- Job: the floor and lower housing of a small push-and-turn encoder; carries its contacts and centres its rotor.
- Datum: shaft axis, board top (z = 0). It stands on the board.
- Five 0.4 mm metal contacts. Three have tops at z 1.5, radius 3.9 to 5.2, and leave at x -7.5, y 0 and ±2.5. Two have tops at z 1.03 (centre) and 1.2 (rim, radius 3.2 to 3.65), and leave at x 7, y ±2.5.
- Two nested four-legged domes, 7 mm across, 5.2 mm between hollow sides, legs on the diagonals, stand on the rim contact.
- Rotor: 8.9 mm disc, underside at z 1.95; 5.68 mm spigot reaching 0.3 mm lower, needing 0.12 mm of play.
- Wiper under the disc: sprung fingers slide on the three contacts at z 1.5, at radius 3.85 to 4.5; its ring and peg heads turn just outside 6.8 mm diameter.
- Bushing above z 2.9: four 1.1 mm pegs, 0.8 mm long, at x, y ±4.3.
- Clamping frame: inner faces at y ±5.5, 8.8 mm long; four 0.4 mm feet fold under at x ±2.8 to ±4.4, reaching in to y ±4.3.
- Push 98 N down at the centre; pull 98 N through the feet.
- Damp, 0 to 40 °C. 500,000 a year.

The tracks must lie flush and all contacts must stay put, so the base is PA6-GF30 moulded round them. Eleven 0.7 mm pins press them against the core from below, and their holes remain.

The body is 12 x 11.7 x 2.9 mm, narrowed to 11 mm where the frame lies. The 9.6 mm rotor room then leaves a wall of about 0.7 mm. Where a track contact reaches past the room, its rim is buried under that wall.

Four pads stand 0.45 mm above the floor, between the domes' legs. Their tops carry the disc, and their inner faces, at 5.8 mm, centre the spigot. The dome pocket follows the domes' legs with 0.1 mm of play, so they can't turn.

Peg holes are 1.15 mm wide and 1 mm deep, so the pegs don't bottom. Seats 0.5 mm high take the frame's feet and keep them 0.1 mm off the board. Under the centre contact, round the hole of its pin, the plastic reaches down to the board, so a hard push goes straight through. The room and most of the end walls have 1° of draft.

The part in CadQuery (millimetres):

```python
"""Base."""

from math import asin, atan2, cos, degrees, radians, sin, tan

import cadquery as cq

PLAY, DRAFT = 0.1, 1
BODY_L, BODY_W, BODY_R, BASE_H = 12, 11.7, 0.8, 2.9
WAIST_L, WAIST_W = 9.6, 11                                      # where the frame's skirts lie
FOOT_Z, NOTCH_L, NOTCH_H = 0.5, 3, 0.8
ROOM_D, FLOOR_Z, POCKET_Z = 9.6, 1.5, 1.2
BEARING_D, BEARING_OUT, BEARING_ARC = 5.8, 6.5, 40              # four pads centre the rotor on the tracks
DOWEL_HOLE = 1.15
DOWEL_H = 0.8
DOWEL_SPAN = 8.6
PINCH_D, PINCH_ANGLE = 0.7, 155                                 # the mould's pins press each contact against the core
LEAD_T, LEAD_W = 0.4, 1.3
LEAD_R = 2 * LEAD_T                                             # least bend radius of phosphor bronze
LEAD_Y, SWITCH_X, TRACK_X = 2.5, 7, 7.5
TIE_Y, TIE_OUT, BAR_W = 4.35, 0.2, 0.8                          # each comb's tie bar stands proud for the mould to grip
TIE_X = 2                                                       # the tie bar starts within the spine
BAR_X, BAR_Y, CONTACT_D = 5.1, 1.3, 1.8
DIP_FROM, DIP_TO = 3, 4.2                                       # the centre contact's lead steps down under the domes
RIM_IN, RIM_OUT, RIM_GAP = 3.2, 3.65, 25
PULSES, FINGERS = 20, 4
CYCLE = 360 / PULSES
PHASE, TOOTH, COMMON, SPINE_END = CYCLE / 4, CYCLE / 2, 100, 150        # degrees
TRACK_IN, TRACK_OUT, SPINE_IN, SPINE_OUT = 3.9, 4.45, 4.75, 5.2
FRAME_R = 0.2
SKIRT_L = 8.8
FOOT_W = 1.6
FOOT_L = 1.4
STROKE = 0.5
ROTOR_Z = 1.95
DOME_D = 7
DOME_W = 5.2
DOME_LEG = 1.4
DOME_RISE = 0.33
CONTACT_Z = POCKET_Z + DOME_RISE - STROKE
TEETH = [(i + 3) * CYCLE - (CYCLE - PHASE) / 2 for i in range(PULSES // FINGERS)]


def level(z):
    return cq.Workplane("XY", origin=(0, 0, z))


def polar(r, angle):
    return r * cos(radians(angle)), r * sin(radians(angle))


def sector(z, inner, outer, start, end):
    middle = (start + end) / 2
    return (
        level(z)
        .moveTo(*polar(inner, start))
        .threePointArc(polar(inner, middle), polar(inner, end))
        .lineTo(*polar(outer, end))
        .threePointArc(polar(outer, middle), polar(outer, start))
        .close()
    )


def dome_plan(z, play):
    """Four legs on the diagonals with hollow sides between them, or with play the pocket for them."""
    r, leg = DOME_D / 2 + play, DOME_LEG / 2 + play
    tip = 45 - degrees(asin(leg / r))
    plan = level(z).moveTo(*polar(r, -tip))
    for turn in (0, 90, 180, 270):
        plan = (
            plan
            .threePointArc(polar(DOME_W / 2 + play, turn), polar(r, turn + tip))
            .threePointArc(polar(r, turn + 45), polar(r, turn + 90 - tip))
        )
    return plan.close()


def make_comb():
    low = FLOOR_Z - LEAD_T
    tie_end = BODY_L / 2 + TIE_OUT
    comb = (
        level(low)
        .moveTo(-TRACK_X / 2, LEAD_Y).rect(TRACK_X, LEAD_W)
        .moveTo((TIE_X + tie_end) / 2, TIE_Y).rect(tie_end - TIE_X, BAR_W)
        .extrude(LEAD_T)
        .cut(level(low).circle(SPINE_IN).extrude(LEAD_T))
        .union(sector(low, SPINE_IN, SPINE_OUT, TEETH[0] - TOOTH / 2, SPINE_END).extrude(LEAD_T))
    )
    for angle in TEETH:
        comb = comb.union(sector(low, TRACK_IN, SPINE_IN, angle - TOOTH / 2, angle + TOOTH / 2).extrude(LEAD_T))
    return comb


def make_common():
    """Common sector."""
    low = FLOOR_Z - LEAD_T
    return (
        level(low)
        .moveTo(-TRACK_X / 2, 0).rect(TRACK_X, LEAD_W)
        .extrude(LEAD_T)
        .cut(level(low).circle(TRACK_IN + PLAY).extrude(LEAD_T))
        .union(sector(low, TRACK_IN, TRACK_OUT, 180 - COMMON / 2, 180 + COMMON / 2).extrude(LEAD_T))
    )


def switch_lead(y, run, low, height):
    """Bar from the middle at y = run, which turns to leave the base at y."""
    start = BAR_X - BAR_W / 2
    return (
        level(low)
        .moveTo(BAR_X / 2, run).rect(BAR_X, BAR_W).extrude(height)
        .moveTo(BAR_X, (run + y) / 2).rect(BAR_W, abs(y - run) + BAR_W).extrude(height)
        .moveTo((start + SWITCH_X) / 2, y).rect(SWITCH_X - start, LEAD_W).extrude(height)
    )


def dipped_strip():
    """Strip of the centre contact, bent at the inside radius LEAD_R."""
    shift = LEAD_T / 2 * tan(atan2(POCKET_Z - CONTACT_Z, DIP_TO - DIP_FROM) / 2)
    top = [(-SWITCH_X, CONTACT_Z), (DIP_FROM - shift, CONTACT_Z), (DIP_TO - shift, POCKET_Z), (SWITCH_X, POCKET_Z)]
    bottom = [
        (-SWITCH_X, CONTACT_Z - LEAD_T),
        (DIP_FROM + shift, CONTACT_Z - LEAD_T),
        (DIP_TO + shift, POCKET_Z - LEAD_T),
        (SWITCH_X, POCKET_Z - LEAD_T),
    ]
    strip = cq.Workplane("XZ").polyline(top + bottom[::-1]).close().extrude(BODY_W / 2, both=True)
    inside, outside = LEAD_R, LEAD_R + LEAD_T
    for (x, z), r in (top[1], inside), (bottom[1], outside), (top[2], outside), (bottom[2], inside):
        strip = strip.edges(cq.selectors.NearestToPointSelector((x, 0, z))).fillet(r)
    return strip


def make_centre_contact():
    low = CONTACT_Z - LEAD_T
    height = POCKET_Z - low
    return (
        switch_lead(LEAD_Y, 0, low, height)
        .union(level(low).circle(CONTACT_D / 2).extrude(height))
        .intersect(dipped_strip())
    )


def make_rim_contact():
    low = POCKET_Z - LEAD_T
    return (
        switch_lead(-LEAD_Y, -BAR_Y, low, LEAD_T)
        .cut(level(low).circle(RIM_IN).extrude(LEAD_T))
        .union(sector(low, RIM_IN, RIM_OUT, RIM_GAP, 360 - RIM_GAP).extrude(LEAD_T))
    )


plan = cq.Sketch().rect(BODY_L, BODY_W).vertices().fillet(BODY_R)
downward = cq.Plane(origin=(0, 0, POCKET_Z), xDir=(1, 0, 0), normal=(0, 0, -1))
body = (
    cq.Workplane(downward).placeSketch(plan).extrude(POCKET_Z, taper=DRAFT)
    .union(level(POCKET_Z).placeSketch(plan).extrude(FLOOR_Z - POCKET_Z))
    .union(level(FLOOR_Z).placeSketch(plan).extrude(BASE_H - FLOOR_Z, taper=DRAFT))
)
body = body.cut(level(0).rarray(1, WAIST_W + 1, 1, 2).rect(WAIST_L, 1).extrude(BASE_H))
body = body.cut(level(FLOOR_Z).circle(ROOM_D / 2).extrude(BASE_H - FLOOR_Z, taper=-DRAFT))       # rotor room

# the rotor's bearing, between the domes' legs
for turn in (0, 90, 180, 270):
    pad = sector(FLOOR_Z, DOME_W / 2, BEARING_OUT / 2, turn - BEARING_ARC / 2, turn + BEARING_ARC / 2)
    body = body.union(pad.extrude(ROTOR_Z - FLOOR_Z))

# dome pocket
body = body.cut(
    dome_plan(CONTACT_Z, PLAY).extrude(BASE_H)
    .union(level(CONTACT_Z).circle(BEARING_D / 2).extrude(BASE_H))
)

track, rim = (TRACK_IN + TRACK_OUT) / 2, (RIM_IN + RIM_OUT) / 2
track_pinches = [polar(track, side * angle) for side in (1, -1) for angle in (*TEETH[1::2], PINCH_ANGLE)]
rim_pinches = [polar(rim, 45 + 90 * i) for i in range(4)]
for points, top in (track_pinches, FLOOR_Z), (rim_pinches, POCKET_Z), ([(0, 0)], CONTACT_Z):
    body = body.cut(level(0).pushPoints(points).circle(PINCH_D / 2).extrude(top - LEAD_T))

body = body.cut(
    level(BASE_H - DOWEL_H - 2 * PLAY)
    .rarray(DOWEL_SPAN, DOWEL_SPAN, 2, 2)
    .circle(DOWEL_HOLE / 2)
    .extrude(BASE_H)
)

# seats of the frame's feet
body = body.cut(
    level(0)
    .rarray(SKIRT_L - FOOT_W, WAIST_W, 2, 2)
    .rect(FOOT_W + WAIST_L - SKIRT_L, 2 * FOOT_L)
    .extrude(FOOT_Z)
)
body = (
    body.edges("|X")
    .filter(lambda e: abs(e.Center().z - FOOT_Z) < 1e-4 and abs(e.Center().y) > WAIST_W / 2 - PLAY)
    .chamfer(FRAME_R * 0.6)
)
body = body.cut(level(0).rarray(1, WAIST_W, 1, 2).rect(NOTCH_L, 1).extrude(NOTCH_H))

comb = make_comb()
for terminal in comb, make_common(), comb.mirror("XZ"), make_centre_contact(), make_rim_contact():
    body = body.cut(terminal)

result = body
```
